This housing is the moving body of an underwater arm's shoulder, 20 a year; it holds a pitch drive and, at right angles to it and in line with the arm, a roll drive, both in oil that is kept up to 0.4 bar above the sea. It swings in a fork with cheeks 58 mm apart and a bridge 34.5 mm from the pitch axis, from lying along the bridge to 120° away from it, and the cheek opposite the pitch drive has a 10 mm bush, 3.8 mm long. From the faces of the links they turn, the pitch drive is 66 mm across at its cover, 60 down to 24.3 mm and 49.6 down to 50, with eight M2.5 screws and two 2.5 mm torque pins on a 55.5 mm circle, and the roll drive 56, 50 down to 22.8 and 39.6 down to 44.5, with four M2.5 and two pins on 45.4 mm; they give 37 and 19 N m at their peaks, and a cable must pass between them.

Two precise bores at right angles, with sealing faces, call for milling from solid 6061-T6, then anodising.

The bores are set as close as they can go: 1.5 mm of wall stays between the pitch drive's 30 mm radius and the roll drive's floor. That puts the next link's face 30 + 1.5 + 44.5 = 76 mm from the pitch axis and keeps the arm short.

The pitch barrel is 66 mm across and clears the bridge by 1.5 mm. Walls are 3 mm round the drives and 1.65 mm at the covers' O-rings. That is enough, because the oil inside balances the sea.

Ledges in the bores take the screws and torque pins. At 37 N m each pitch pin carries 37 / (2 × 0.02775) = 667 N if the screws' friction gives no help. That is 44 MPa on average over its 6 mm seat, but the gear's ring pushes on the pin 2.5 mm above the ledge, which makes it 44.4 × (4 + 6 × 2.5 / 6) = 289 MPa at the seat's mouth. 6061-T6 bears about 380 MPa there before it yields, so the seat holds. The pin doesn't, if it is of A4 stainless as planned: its bending peaks just inside the seat, at a lever of about 3 mm, with 667 × 3 / 1.53 = 1300 MPa. The pins must be hardened steel dowels of the same size, which the oil keeps from rusting. A 10 mm stub, milled on, runs in the far cheek's bush. Two drilled 5 mm ways join the bores for cable and oil.

CAD program (CadQuery, mm):

```python
"""Shoulder housing. T-housing: a pitch drive across, a roll drive along.
The pitch axis is y and the roll axis is x; the origin is midway between the fork's cheeks.
Each drive's heights count from the face of the link that it turns: y = 29 for pitch, x = 76 for roll."""

import cadquery as cq

SHOULDER_FORK = 29
PLAY = 0.5
STUB = (10, 4)
DRIVES = {14: dict(ring=50, case=56, screw=2.5, screws=4, screw_circle=45.4, stator=38, more_gear=0, more_motor=0),
          17: dict(ring=60, case=66, screw=2.5, screws=8, screw_circle=55.5, stator=48, more_gear=1.5, more_motor=4)}
COVER_SCREW = 30
SLEEVE_WALL = 0.8
RING_PIN = (14, 6, 0.1)
COVER_FACE = -0.5
MOUTH = -3.6
LEDGE = -22.8
FLOOR = -44.5
SHOULDER_TEE = dict(pitch=17, roll=14, gap=SHOULDER_FORK, barrel=33)
TEE_WALL = 1.5
PITCH = {2: 0.4, 2.5: 0.45, 3: 0.5, 4: 0.7, 5: 0.8, 6: 1, 8: 1.25, 10: 1.5}
LEAD_IN = 0.3


def longer(size):
    """How much deeper than the named heights a drive's brake, rear shield and board lie."""
    return DRIVES[size]["more_gear"] + DRIVES[size]["more_motor"]


def drive_steps(size):
    """The stepped bore of a housing: diameter and floor of each step. The first takes the cover's O-ring."""
    d = DRIVES[size]
    return [(d["ring"] + 2.7, MOUTH - 0.65),
            (d["ring"], LEDGE - d["more_gear"]),
            (d["stator"] + 2 * SLEEVE_WALL + 0.2, FLOOR - longer(size))]


def cut_drive_bore(body, size, on):
    for bore, floor in drive_steps(size):
        body = body.cut(cq.Workplane(on).workplane(offset=MOUTH).circle(bore / 2).extrude(floor - MOUTH))
    return body


def cut_drive_holes(body, size, on):
    """The cover's screws and the ring pins."""
    d = DRIVES[size]
    screw, count, radius = d["screw"], d["screws"], d["screw_circle"] / 2
    ledge = LEDGE - d["more_gear"]
    pitch = PITCH[screw]
    reach = ledge - (COVER_FACE - COVER_SCREW) + 1.6 * pitch
    face = cq.Workplane(on).workplane(offset=ledge)
    screws = face.polarArray(radius, 180 / count, 360, count)
    # Two pins, as thick as the cover's screws, carry the circular spline's torque into the housing.
    pins = face.polarArray(radius, 0, 360, 2)
    return (
        body
        .cut(screws.circle((screw - pitch) / 2).extrude(-(reach + 1.6 * pitch)))
        .cut(screws.circle(screw / 2).extrude(-reach))
        .cut(pins.circle(screw / 2).extrude(-RING_PIN[1]))
    )


tee = SHOULDER_TEE
gap, barrel = tee["gap"], tee["barrel"]
pitch_drive, roll_drive = DRIVES[tee["pitch"]], DRIVES[tee["roll"]]
lead_way = pitch_drive["stator"] / 2 + 2
roll_floor = pitch_drive["ring"] / 2 + TEE_WALL
roll_flange = roll_floor - FLOOR  # from the pitch axis to the face of the next link
tee_front = pitch_drive["case"] / 2 + PLAY

# The faces of the links that the drives turn; local x is the part's z
pitch_face = cq.Plane(origin=(0, gap, 0), xDir=(0, 0, 1), normal=(0, 1, 0))
roll_face = cq.Plane(origin=(roll_flange, 0, 0), xDir=(0, 0, 1), normal=(1, 0, 0))

housing = (
    cq.Workplane("XZ", origin=(0, gap + MOUTH, 0))
    .moveTo(0, barrel)
    .lineTo(tee_front, barrel)
    .lineTo(tee_front, -barrel)
    .lineTo(0, -barrel)
    .threePointArc((-barrel, 0), (0, barrel))
    .close()
    .extrude(2 * gap + MOUTH - PLAY)
)
roll_case = (
    cq.Workplane("YZ", origin=(tee_front, 0, 0))
    .circle(roll_drive["case"] / 2)
    .extrude(roll_flange + MOUTH - tee_front)
)
stub = (
    cq.Workplane("XZ", origin=(0, PLAY - gap, 0))
    .circle((STUB[0] - 0.03) / 2)
    .extrude(STUB[1])
    .faces("<Y").edges()
    .chamfer(LEAD_IN)
)
housing = housing.union(roll_case).union(stub)

housing = cut_drive_bore(housing, tee["pitch"], pitch_face)
housing = cut_drive_bore(housing, tee["roll"], roll_face)
housing = cut_drive_holes(housing, tee["pitch"], pitch_face)
housing = cut_drive_holes(housing, tee["roll"], roll_face)

# Bus and oil go from the pitch drive's floor up beside its sleeve, and through the wall to the roll drive.
ledge = LEDGE - pitch_drive["more_gear"]
housing = housing.cut(
    cq.Workplane(pitch_face).workplane(offset=ledge)
    .center(0, lead_way)
    .circle(5 / 2)
    .extrude(-(ledge - FLOOR + longer(tee["pitch"])))
)
housing = housing.cut(
    cq.Workplane(roll_face).workplane(offset=FLOOR)
    .circle(5 / 2)
    .extrude(-(roll_floor - lead_way))
)

result = housing
```
